Two ball bearings carry the turning column of a small wafer handler. They sit in one plain bore, which has no shoulder, and something must set their outer rings apart.
- Housing: aluminium, bore 37 mm, 55 mm long; a radial M3 screw at mid-length enters the bore from one side and may hold the part.
- Bearings: 25 x 37 x 7 mm, one flush with each end of the bore.
- Between the inner rings turns a spacer, 28.5 mm across. It must not be touched, and it is cut to this part's length.
- Axial load: 20 N at most, from the weight of what turns.
- 18 to 28 °C, dry.
- 200 a year.

A through bore lets both bearing seats be machined in one pass, and this sleeve then supplies the missing shoulder. Its length follows from the housing: 55 - 2 x 7 = 41 mm.

I turn it from 6061 tube, so that it expands with the housing. The outside is 36.94 mm, a sliding fit in the bore. The inside is 34 mm. That keeps it on the outer rings and 2.75 mm clear of the turning spacer, and the wall is still almost 1.5 mm. Chamfers of 0.3 mm keep its edges out of the corners.

One 3.1 mm hole at mid-length takes the tip of the housing's screw. At 20 N the screw presses on the wall with 20/(3 x 1.47) = 4.5 MPa, so it can carry the weight without help from the bearings' fit. Both ends are faced to length, because the spacer is matched to it.

The model, in OpenSCAD:

```openscad
// Bearing sleeve. The shoulder of both outer rings; a screw through the housing pins it.

$fn = 96;

eps = 0.01;

BUSH_L = 55;
COLUMN_BEARING_OUTSIDE = 37;  // 6805
COLUMN_BEARING_WIDTH = 7;
SLEEVE_BORE = 34;
SLEEVE_PLAY = 0.06;
SLEEVE_PIN = 3.1;
SLEEVE_EDGE = 0.3;

tall = BUSH_L - 2 * COLUMN_BEARING_WIDTH;

// Upright disc with both rims chamfered
module chamfered_disc(d, h, edge) {
    r = d / 2;
    rotate_extrude()
        polygon([
            [0, 0],
            [r - edge, 0],
            [r, edge],
            [r, h - edge],
            [r - edge, h],
            [0, h]
        ]);
}

module sleeve() {
    difference() {
        chamfered_disc(COLUMN_BEARING_OUTSIDE - SLEEVE_PLAY, tall, SLEEVE_EDGE);

        translate([0, 0, -eps])
            cylinder(d = SLEEVE_BORE, h = tall + 2 * eps);

        // Pin hole, through the wall on the -x side only
        translate([0, 0, tall / 2])
            rotate([0, -90, 0])
                cylinder(d = SLEEVE_PIN, h = COLUMN_BEARING_OUTSIDE);
    }
}

sleeve();
```
